- Function: the upright that holds a satellite receiver with a built-in compass above a drone's cover.
- Lower end: glued into an aluminium knuckle with a 6.1 mm bore, 16 mm deep. Take the bottom of that bore as the datum.
- Upper end: glued into a plastic tray whose 6.25 mm bore ends blind, 2 mm below the tray's rim; the tray's underside is 121 mm above the datum and its rim 4 mm higher.
- Receiver and tray weigh about 60 g, centred some 130 mm above the datum. Allow 5 g of shock.
- The receiver's cable runs outside the rod under shrink sleeves.
- Magnetic material near the compass is not allowed.
- Outdoors; 6,000 a year.

The compass rules out steel, and both bores ask for a 6 mm rod. Wound phenolic tube is non-magnetic, takes glue well and only has to be sawn to length, with no tooling.

The shock load is 0.06 x 9.81 x 5 = 2.9 N. It acts about 114 mm above the knuckle's mouth, so the rod sees 0.33 N m. A tube with a 1.5 mm wall has a section modulus of 19.9 mm³ and carries that at 17 MPa. Against a solid rod the 3 mm bore saves a quarter of the weight and costs only 6 % of the stiffness.

The length is 123 mm. The rod stands on the bottom of the knuckle's bore and ends halfway through the tray's thickness, so it fills the tray's boss but stays below the receiver. The ends are plain, since glue holds both.

The part in FreeCAD (millimetres):

```python
"""Mast rod."""

import FreeCAD as App
import Part
from FreeCAD import Vector

ROD_D = 6
ROD_SEAT = 22
TRAY_Z = 143
TRAY_T = 4
ROD_WALL = 1.5
ROD_L = TRAY_Z + TRAY_T / 2 - ROD_SEAT

d = ROD_D
wall = ROD_WALL
length = ROD_L

rod = Part.makeCylinder(d / 2, length)
bore = Part.makeCylinder(d / 2 - wall, length)

result = rod.cut(bore)
Part.show(result)
```
